- Crosspiece at the top rear of a balance's glass draught shield. It joins the two sides, holds the rear pane's head and stops the sliding top door.
- Datum: the panes' lower edge, middle of the shield's front; x right, y rear, z up, mm.
- Posts: 10 square, at (±77.5, 166), with M3 threads for ISO 7380 button-head screws M3 x 12, heads 1.65 high, on washers 7 x 0.5. The side rails cover their tops up to z 213.5 and leave x ±82.6 free above that.
- Rear pane: 3 thick, 168.5 wide, centred y 174.5, top z 215.
- Top door: underside z 217.5, front edge y 2.8. Its inner knob, 9.5 across, hangs down to z 211.5 at (0, 35) when shut. The opening behind the front pane's rear face, y 5, must be at least 100.
- Loads: the door shoved open with 10 N; 3.7 N downward from the door hanging out behind.
- Wiped with 70% ethanol. 3,000 a year.

The knob decides where the bar's front face goes. At y 165 it stops the door after 165 - 4.75 - 35 = 125 mm, which leaves an opening of 123 mm.

The bar is injection-moulded ABS, 13 mm deep and 11.2 mm high. A 10 N shove midway between posts 155 mm apart gives 10 x 155 / 4 = 388 N mm, only about 2 MPa in the section.

- **Top face:** at z 217.2, 0.3 mm under the door, so the shut door does not rub on it. The open door tips and rests on its rear edge.
- **End tabs:** 3.7 mm thick, they lie on the rails over the posts. Recesses 2.3 mm deep sink the screw heads below the top face, clear of the door.
- **Pane slot:** 3.7 mm wide at the mouth, with 0.5 mm left above the glass.
- **Coring:** a second slot in front of the pane keeps the walls near 2 mm.

CAD program (build123d, mm):

```python
"""Rear bar. z = 0 lies 89 mm below the brief's datum, the panes' lower edge; x and y are the same."""

from math import radians, tan
from build123d import *

SHIELD_L = 178
RAIL_Z = 295
GROOVE = 3.7
LIP = 2
DOOR_X = 86.5
REAR_Y = 174.5
IN_X = DOOR_X - GROOVE / 2
LID_Z = 306.5
BAR_Y = 165
POST, POST_X, POST_Y, POST_TOP, PAD_T = 10, 77.5, 166, 300, 2.5
POSTS = [(-POST_X, POST_Y), (POST_X, POST_Y)]
ON_END = (Align.CENTER, Align.CENTER, Align.MIN)
CUT = Mode.SUBTRACT


def pad(x0, x1, y0, y1, z0, z1, draft=0.0, mode=Mode.ADD, r=0.0, plane=Plane.XY):
    """A block or pocket that narrows by its draft from z0 to z1."""
    with BuildSketch(plane.offset(z0)) as base:
        with Locations(((x0 + x1) / 2, (y0 + y1) / 2)):
            RectangleRounded(abs(x1 - x0), abs(y1 - y0), r) if r else Rectangle(abs(x1 - x0), abs(y1 - y0))
    return extrude(base.sketch, z1 - z0, taper=draft, mode=mode)


def pins(places, d, z0, z1, draft=0.0, mode=Mode.ADD, plane=Plane.XY):
    """Round bosses or holes that narrow by their draft from z0 to z1."""
    tip, start = d / 2 - abs(z1 - z0) * tan(radians(draft)), plane.offset(z0)
    turn = (0, 0, 0) if z1 > z0 else (180, 0, 0)
    with Locations(*[start * Pos(x, y) for x, y in places]):
        if draft:
            Cone(d / 2, tip, abs(z1 - z0), rotation=turn, align=ON_END, mode=mode)
        else:
            Cylinder(d / 2, abs(z1 - z0), rotation=turn, align=ON_END, mode=mode)


BAR_TOP, HEAD_SINK = LID_Z - 0.3, 2.3  # the screws' heads lie well under the top door

end, tab = POST_X - POST / 2 - 0.3, IN_X - LIP - 0.3
with BuildPart() as bar:
    pad(-end, end, BAR_Y, SHIELD_L, BAR_TOP, RAIL_Z, 0.7)
    for s in (-1, 1):
        pad(s * (end - 1), s * tab, POST_Y - 5, SHIELD_L, BAR_TOP, POST_TOP + PAD_T, 0.7)
    pad(-tab - 1, tab + 1, REAR_Y - GROOVE / 2, REAR_Y + GROOVE / 2, RAIL_Z, LID_Z - LIP, 0.5, CUT)
    pad(LIP - end, end - LIP, BAR_Y + LIP, REAR_Y - GROOVE / 2 - LIP, RAIL_Z, LID_Z - LIP, 1, CUT)
    pins(POSTS, 7.3, BAR_TOP, BAR_TOP - HEAD_SINK, 1, CUT)
    pins(POSTS, 3.4, POST_TOP + PAD_T, BAR_TOP, mode=CUT)

result = bar.part
```
